- Roof of a quadcopter's body; carries the battery and an action camera.
- Datum: centre of the motors; x across, y aft.
- M3 screws from above enter two camera brackets at (±13.5, -67.1) and standoffs at (±12, -30.5), (±15, 29.3) and (±16, 77).
- The M3 × 8 screws at y = 29.3 and 77 need 5.5 mm of thread below the plate; the front four also hold the action camera's mount.
- A flight camera sits between the brackets, centred at y = -64.5, and tilts upward; its view must stay open.
- At the tail an antenna holder rises through the plate's level. In plan its rounded front is at y = 72 and its flanks widen aft at 37° to the y axis.
- Propellers sweep to 25 mm from the centre line.
- Loads: battery 25 N, action camera 15 N.
- Aerial leads need tying at the tail.
- It must be light and must not conduct.
- 1,000 a year.

An 8 mm screw with 5.5 mm in the thread leaves 2.5 mm for the plate. It is routed from phenolic laminate, which is light and insulates.

The battery sits between posts 60 mm apart. The windows leave about 20 mm of net width there, so 25 × 60 / 4 over 20 × 2.5² / 6 gives 18 MPa.

Both ends are forked. At the nose two prongs reach the bracket screws, and the gap between them keeps the plate out of the camera's upward view. At the tail a V notch runs about 0.6 mm clear of the antenna holder, and its two prongs reach the last standoffs. The widest point is about 22 mm from the centre line, clear of the propellers' sweep.

Windows between the screw lines save mass. Two slots of 5 × 2.4 mm in the tail fork take cable ties.

The part in CadQuery (millimetres):

```python
"""Top plate."""

import math

import cadquery as cq

PLATE_T = 2.5
EDGE_BREAK = 0.25
M3_HOLE = 3.2
FRONT_POST, MID_POST, TAIL_POST = (12, -30.5), (15, 29.3), (16, 77)
TOP_OUTLINE = [(0, -60, 9), (8, -63.5, 5), (9, -72, 3), (17.2, -72, 4.5), (17.2, -50, 6), (15.6, -45.5, 10), (15.8, -32, 25), (20.6, -16.5, 8), (18.3, -5, 25), (19.2, 5, 30),
               (22.6, 15.8, 6), (19.6, 24.5, 8), (19.4, 30.5, 5), (15.6, 37, 8), (15.6, 65, 4), (19.5, 70, 4), (19.5, 82.4, 4.5), (10.3, 82.6, 4), (0, 69, 3.5)]
TOP_NOSE_WINDOW = [(0, -36.8, 1.5), (9, -53.7, 1.5)]
TOP_TIE_SLOT, TOP_TIES = (5, 2.4), [((8.8, 74), 60)]
DECK_KITE = [(0, 16.8, 1.5), (6.5, 25.5, 2), (0, 48, 2.5)]
DECK_WINDOWS = [[(3.5, -26.6, 1.3), (13.2, -21.6, 2), (3.5, -5.5, 1.5)],
                [(3.5, -1, 6), (12, -12.3, 1.3), (12.2, 4, 30), (15.9, 16.2, 3), (11.5, 24, 2.5), (3.5, 12.5, 8)],
                [(10, 31.3, 1.4), (10, 68.3, 2), (3.5, 60.3, 3), (3.5, 48, 8)]]
CAMERA_Y = -64.5
CAMERA_BAY = 22
RAIL_T = 5
BRACKET_X = (CAMERA_BAY + RAIL_T) / 2
BRACKET_TOP_SCREW = -2.6


def rounded(corners):
    """A closed outline inside corners (x, y, radius)."""
    points = [cq.Vector(x, y, 0) for x, y, _ in corners]
    outline = cq.Workplane("XY")
    for i, (_, _, radius) in enumerate(corners):
        corner = points[i]
        back = (points[i - 1] - corner).normalized()
        ahead = (points[(i + 1) % len(points)] - corner).normalized()
        half_angle = back.getAngle(ahead) / 2
        reach = radius / math.tan(half_angle)
        start = corner + back * reach
        middle = corner + (back + ahead).normalized() * (radius / math.sin(half_angle) - radius)
        end = corner + ahead * reach
        outline = outline.lineTo(start.x, start.y) if i else outline.moveTo(start.x, start.y)
        outline = outline.threePointArc((middle.x, middle.y), (end.x, end.y))
    return outline.close()


def across(half):
    """Completes a half outline about the Y axis."""
    return half + [(-x, y, r) for x, y, r in reversed(half) if x]


def both_sides(corners):
    return [corners, [(-x, y, r) for x, y, r in corners]]


def pairs(*points):
    return [(side * x, y) for x, y in points for side in (1, -1)]


BRACKET_TOPS = pairs((BRACKET_X, CAMERA_Y + BRACKET_TOP_SCREW))
MOUNT_SCREWS = BRACKET_TOPS + pairs(FRONT_POST)
SHORT_POSTS = pairs(MID_POST, TAIL_POST)
DECK_OPENINGS = [across(DECK_KITE), *[w for window in DECK_WINDOWS for w in both_sides(window)]]


plate = rounded(across(TOP_OUTLINE)).extrude(PLATE_T)
plate = plate.faces(">Z").edges().chamfer(EDGE_BREAK)

for window in [across(TOP_NOSE_WINDOW), *DECK_OPENINGS]:
    plate = plate.cut(rounded(window).extrude(PLATE_T))

# Slots for cable ties, on both sides.
for (x, y), angle in TOP_TIES:
    for side in (1, -1):
        slot = cq.Workplane("XY").center(side * x, y).slot2D(*TOP_TIE_SLOT, angle=side * angle)
        plate = plate.cut(slot.extrude(PLATE_T))

screw_holes = cq.Workplane("XY").pushPoints(MOUNT_SCREWS + SHORT_POSTS).circle(M3_HOLE / 2).extrude(PLATE_T)
plate = plate.cut(screw_holes)

result = plate
```
